A servo's body is a stack of layers; this one surrounds the motor and the electronics, and has to carry the motor's heat away. Datum: its lower joint face, at the middle of the case; x towards the output, mm.

Requirements:
- Joint faces 14.9 apart, between plastic layers of 40.5 x 20.
- Motor: 16 in diameter, axis at x = -10.4, passing right through. It gives off 1.7 W lasting, and 22 W for half a second.
- Spigots of the layers above and below: 3.8 in diameter, 0.9 long, at (±17.5, ±7.25). A 2 mm screw runs through each pair.
- Potentiometer at x = 9.6, hanging from the top: 9.6 square, with ears out to y = ±8.3. Its wires loop through the bay below it, out to x = 0, to a plug at x = 13.55 by the lower joint face, which is pushed in from above before the potentiometer goes in.
- 20,000 a year, at low tooling cost.

Heat rules out plastic, and everything inside runs straight from face to face. So this is a slice of 6063 extrusion, sawn, faced and bored. A die casting would need draft in the motor's cradle and a dearer tool.

The cradle is bored to 16.06 mm, which leaves 0.03 mm round the motor for the heat to cross, and has a lead-in at each end. A 1.3 mm ring divides it from the open bay, whose 1.2 mm side walls clear the potentiometer's ears by 0.4 mm.

The screw channels, 2.8 mm wide, open through 1.8 mm mouths into cradle or bay. The die then needs two cores instead of six. Spigot seats of 4.1 mm, 1.2 mm deep, are cut at both ends. Beside the mouths into the cradle they leave about 0.3 mm of wall, which the lead-in thins to 0.01 mm at the joint faces. Those feather edges must be deburred before assembly, or slivers of aluminium can drop among the electronics.

The outline is 40.3 x 19.8 mm, so the plastic stands 0.1 mm proud all round.

CAD program (CadQuery, mm):

```python
"""Centre case."""

import math
import cadquery as cq

LENGTH, WIDTH, CORNER_R = 40.5, 20, 1.0
WALL = 1.2
CASE_H = 14.9
LEAD_IN = 0.3
SCREW_INSET = 2.75
SCREW_X, SCREW_Y = LENGTH / 2 - SCREW_INSET, WIDTH / 2 - SCREW_INSET
CORNERS = [(sx * SCREW_X, sy * SCREW_Y) for sx in (-1, 1) for sy in (-1, 1)]
SPIGOT_D, SPIGOT_H, SPIGOT_PLAY = 3.8, 0.9, 0.3
# modules and teeth set the motor's axis
MOTOR_PINION, FIRST_WHEEL = dict(module=0.3, teeth=11), dict(module=0.3, teeth=49)  # 0.3 is the finest hob
THIRD_PINION, OUTPUT_WHEEL = dict(module=0.5, teeth=12), dict(module=0.5, teeth=32)
X_OUTPUT = 9.6
X_MIDDLE = X_OUTPUT - OUTPUT_WHEEL["module"] * (THIRD_PINION["teeth"] + OUTPUT_WHEEL["teeth"]) / 2
X_MOTOR = X_MIDDLE - FIRST_WHEEL["module"] * (MOTOR_PINION["teeth"] + FIRST_WHEEL["teeth"]) / 2
CASE_STEP = 0.1  # the plastic stands this far out on each side
CRADLE_D, CRADLE_RING = 16.06, 1.3
CHANNEL_D, CHANNEL_MOUTH, CHANNEL_WALL, DIE_R = 2.8, 1.8, 1.1, 0.4


def corner_blocks(radius):
    """Four blocks that fill the case's corners and are rounded about the screws."""
    size = 4 * SCREW_INSET
    centres = [(x + math.copysign(size / 2 - radius, x), y + math.copysign(size / 2 - radius, y)) for x, y in CORNERS]
    return cq.Workplane("XY").pushPoints(centres).rect(size, size).extrude(CASE_H).edges("|Z").fillet(radius)


def round_form(points):
    """Round piece on the motor's axis, from its half section (radius, z)."""
    return cq.Workplane("XZ", origin=(X_MOTOR, 0, 0)).polyline(points).close().revolve(360, (0, 0, 0), (0, 1, 0))


def electronics_bay(length, width):
    """The room between the motor cradle, the walls and the screw channels."""
    bay = (
        cq.Workplane("XY", origin=(X_MOTOR, 0, 0))
        .box(length / 2 - WALL - X_MOTOR, width - 2 * WALL, CASE_H, centered=(False, True, False))
        .cut(cq.Workplane("XY", origin=(X_MOTOR, 0, 0)).circle(CRADLE_D / 2 + CRADLE_RING).extrude(CASE_H))
        .cut(corner_blocks(CHANNEL_D / 2 + CHANNEL_WALL))
    )
    x_wall, y_wall = length / 2 - WALL - 0.01, width / 2 - WALL - 0.01
    # Ends of the cradle's ring
    bay = (
        bay.edges("|Z")
        .filter(lambda e: abs(e.Center().y) > y_wall and abs(e.Center().x - X_MOTOR) < CRADLE_D / 3)
        .fillet(2 * DIE_R)
    )
    return (
        bay.edges("|Z")
        .filter(lambda e: e.Center().x > 0 and (e.Center().x > x_wall or abs(e.Center().y) > y_wall))
        .fillet(DIE_R)
    )


# The extrusion: motor cradle, electronics bay and four open screw channels
length, width = LENGTH - 2 * CASE_STEP, WIDTH - 2 * CASE_STEP
case = (
    cq.Workplane("XY")
    .rect(length, width)
    .extrude(CASE_H)
    .edges("|Z")
    .fillet(CORNER_R)
    .cut(electronics_bay(length, width))
    .cut(cq.Workplane("XY", origin=(X_MOTOR, 0, 0)).circle(CRADLE_D / 2).extrude(CASE_H))
    .cut(cq.Workplane("XY").pushPoints(CORNERS).circle(CHANNEL_D / 2).extrude(CASE_H))
)
for x, y in CORNERS:
    angle = math.degrees(math.atan2(-math.copysign(1, y), -math.copysign(1, x)))
    mouth = (
        cq.Workplane("XY", origin=(x, y, 0))
        .transformed(rotate=(0, 0, angle))
        .box(CHANNEL_D, CHANNEL_MOUTH, CASE_H, centered=(False, True, False))
    )
    case = case.cut(mouth)

# Seats for the spigots of cap and deck, and a lead-in at each end of the cradle
seat_depth = SPIGOT_H + SPIGOT_PLAY
for z, way in ((0, 1), (CASE_H, -1)):
    seats = (
        cq.Workplane("XY", origin=(0, 0, z))
        .pushPoints(CORNERS)
        .circle((SPIGOT_D + SPIGOT_PLAY) / 2)
        .extrude(way * seat_depth)
    )
    inner_z = z + 2 * way * LEAD_IN
    lead_in = round_form([(0, z), (CRADLE_D / 2 + LEAD_IN, z), (CRADLE_D / 2 - LEAD_IN, inner_z), (0, inner_z)])
    case = case.cut(seats).cut(lead_in)

result = case
```
